A driverless pallet truck needs sides and a roof for its rear housing, joined to a 10 mm rear wall and continuing the line of a plastic front cover. The cover is 812 mm wide, its top 838 mm and its hem 160 mm above the floor, with both upper corners cut 60 mm at 45° and rounded to 30 mm; it ends 180 mm ahead of the wall's rear face. On the centre line, 55 mm ahead of that face, a mast stands on the roof with four M12 screws on 124 x 62 mm, two 8 mm dowels 124 mm apart and a 50 mm cable way, all held by a thick plate beneath. M16 lifting eyes pass through each side, 140 mm ahead of the face and 710 mm high, into pads behind it, with 3 kN on each. It works indoors, and 200 are needed a year.

The housing has to look like one body with the cover, while the plate and pads behind it take the heavy loads. That makes this a skin, so I bend it from one 4 mm sheet of S235, laser-cut flat. Four bends of 45° form the two shoulders, and an inside radius of 26 mm gives the 30 mm outside that the cover has.

It is 178 mm deep, which covers the edge of the rear wall for welding and leaves 2 mm to the cover, so that the plastic never rubs on it. The roof has four 13.5 mm holes for the mast's screws, two of 9 mm that clear the dowels, and the 50 mm cable way. The plate below locates the mast, so these holes need no close fit. Each side has one 17.5 mm hole for its lifting eye. All holes lie well away from the bends and can be cut in the flat.

The part in FreeCAD (millimetres):

```python
"""Arch."""

import FreeCAD as App
import Part
from FreeCAD import Vector
from math import sqrt

X = Vector(1, 0, 0)
Z = Vector(0, 0, 1)
CLEAR = {3: 3.4, 4: 4.5, 5: 5.5, 6: 6.6, 8: 9, 10: 11, 12: 13.5, 16: 17.5}  # ISO 273, medium
PLATE = 10
BODY_W = 812
SEAM_Y = 40
HEM_Z = 160
DECK_Z = 838
SHOULDER = 60
SHOULDER_R = 30
BULKHEAD_Y = 210  # front face
REAR_Y = BULKHEAD_Y + PLATE
ARCH_Y, ARCH_T = SEAM_Y + 2, 4
EYE_Y, EYE_Z = 80, 710  # DIN 580 M16
MAST_Y = 165
MAST_PITCH = (124, 62)
MAST_CABLE_D = 50


def boss(diameter, start, axis, length):
    return Part.makeCylinder(diameter / 2, length, start, axis)


def arch_corners(inset=0):
    """The right shoulder of the rear housing."""
    half, top, cut = BODY_W / 2 - inset, DECK_Z - inset, SHOULDER - inset * (2 - sqrt(2))
    return (half, top - cut), (half - cut, top)


def arch_block(inset=0):
    """The rear housing as a full block, with rounded shoulders."""
    right = [(BODY_W / 2 - inset, HEM_Z), *arch_corners(inset)]
    corners = right + [(-x, z) for x, z in reversed(right)]
    points = [Vector(x, ARCH_Y, z) for x, z in corners]
    face = Part.Face(Part.makePolygon(points + points[:1]))
    block = face.extrude(Vector(0, REAR_Y - ARCH_Y, 0))
    shoulders = [e for e in block.Edges if e.BoundBox.YLength > 1 and e.CenterOfMass.z > HEM_Z + 1]
    return block.makeFillet(SHOULDER_R - inset, shoulders)


def make_arch():
    """Sides and top of the housing behind the cover. z = 0 is the floor, y points to the rear, and the rear wall's rear face is at y = 220."""
    arch = arch_block().cut(arch_block(ARCH_T))
    under = DECK_Z - ARCH_T
    holes = [boss(MAST_CABLE_D, Vector(0, MAST_Y, under), Z, ARCH_T)]
    for x in (-MAST_PITCH[0] / 2, MAST_PITCH[0] / 2):
        for y in (MAST_Y - MAST_PITCH[1] / 2, MAST_Y + MAST_PITCH[1] / 2):
            holes.append(boss(CLEAR[12], Vector(x, y, under), Z, ARCH_T))
        holes.append(boss(CLEAR[8], Vector(x, MAST_Y, under), Z, ARCH_T))
    holes.append(boss(CLEAR[16], Vector(-BODY_W / 2, EYE_Y, EYE_Z), X, BODY_W))
    return arch.cut(holes)


result = make_arch()
Part.show(result)
```
